At a shotcrete nozzle, air and accelerator must reach the concrete evenly through a drilled ring, and this body holds the ring and forms the space round it. From the inlet face, a 102 × 6 mm concrete pipe end joins at 0; the ring, 101.9 mm outside and 90 mm inside, starts at 60 mm and ends 0.2 mm short of the outlet face at 170 mm, where a 156 mm flange with a 117.8 mm spigot, 10 mm long, is held by eight M8 × 16 screws on a 140 mm circle through 8 mm and sealed by a 118 × 3 mm O-ring. Two M33 × 2 nipples with 12 mm of thread and 42 mm sealing faces enter from opposite sides at 110 mm, at up to 2.4 MPa. They have non-return valves, so when the nozzle blocks, the body fills with concrete at the pump's full pressure: 196 kN on a 180 mm piston, or 7.7 MPa. The ring comes out for cleaning; 40 a year.

Nearly every surface is round, so the body is turned from S355, which also welds to the pipe end.

The bore continues the pipe's 90 mm with no step for concrete to catch on. At 60 mm a seat 10 mm deep centres the ring. Beyond it the bore opens to 118 mm, which leaves an 8 mm gap all round, so both fluids spread before they reach the ring's holes.

The outside is 156 mm, like the flange, and tapers down to the pipe's 102 mm. Two milled flats, 74 mm from the axis and 60 mm long, give the nipples a flat sealing face and leave 15 mm of wall for their 12 mm threads.

At the outlet a recess 2.4 mm deep squeezes the 3 mm O-ring by a fifth. Inside its 124.8 mm, the 7.7 MPa of a blocked nozzle pushes with 94 kN, or 11.8 kN a screw: 322 MPa in an M8, half of what grade 8.8 yields at. Tightened to 25 N m, each screw clamps with about 16 kN, so the joint stays closed. The tapped holes are 12 mm deep for 8 mm of screw.

The part in FreeCAD (millimetres):

```python
"""Mixing body. Air and accelerator meet in its chamber, round the injector ring; each nipple seals on a flat."""

import math
import FreeCAD as App
import Part
from FreeCAD import Vector


def polar(r, a):
    return r * math.cos(math.radians(a)), r * math.sin(math.radians(a))


def ring(d, count, start=0):
    return [polar(d / 2, start + 360 * k / count) for k in range(count)]


LINE = (102, 6)
MIXER_LENGTH = 170
MIXER_D, MIXER_PORT, MIXER_FLAT, MIXER_BOLTS = 156, 110, (74, 60), ring(140, 8, 22.5)  # the flats: from the axis, length
CHAMBER_D, CHAMBER_GROOVE, INJECTOR_Z, INJECTOR_SEAT = 118, (3.4, 2.4), 60, 10  # inside the mixing body
MIXER_THREAD = (33, 2, 25)


def mixer_profile():
    r, bore, chamber, (width, depth) = LINE[0] / 2, LINE[0] / 2 - LINE[1], CHAMBER_D / 2, CHAMBER_GROOVE
    return [(bore, 0), (r, 0), (r, 40), (MIXER_D / 2, INJECTOR_Z), (MIXER_D / 2, MIXER_LENGTH), (chamber + width, MIXER_LENGTH), (chamber + width, MIXER_LENGTH - depth), (chamber, MIXER_LENGTH - depth),
            (chamber, INJECTOR_Z + INJECTOR_SEAT), (r, INJECTOR_Z + INJECTOR_SEAT), (r, INJECTOR_Z), (bore, INJECTOR_Z)]


points = [Vector(r, 0, z) for r, z in mixer_profile()]
profile = Part.Face(Part.makePolygon(points + points[:1]))
piece = profile.revolve(Vector(0, 0, 0), Vector(0, 0, 1), 360)

for side in (-1, 1):
    y = min(side * MIXER_FLAT[0], side * MIXER_D)
    flat = Part.makeBox(2 * MIXER_D, MIXER_D - MIXER_FLAT[0], MIXER_FLAT[1], Vector(-MIXER_D, y, MIXER_PORT - MIXER_FLAT[1] / 2))
    port = Part.makeCylinder(MIXER_THREAD[0] / 2, MIXER_D, Vector(0, 0, MIXER_PORT), Vector(0, side, 0))
    piece = piece.cut(flat).cut(port)

for x, y in MIXER_BOLTS:
    piece = piece.cut(Part.makeCylinder(8 / 2, 12, Vector(x, y, MIXER_LENGTH - 12)))

result = piece
Part.show(result)
```
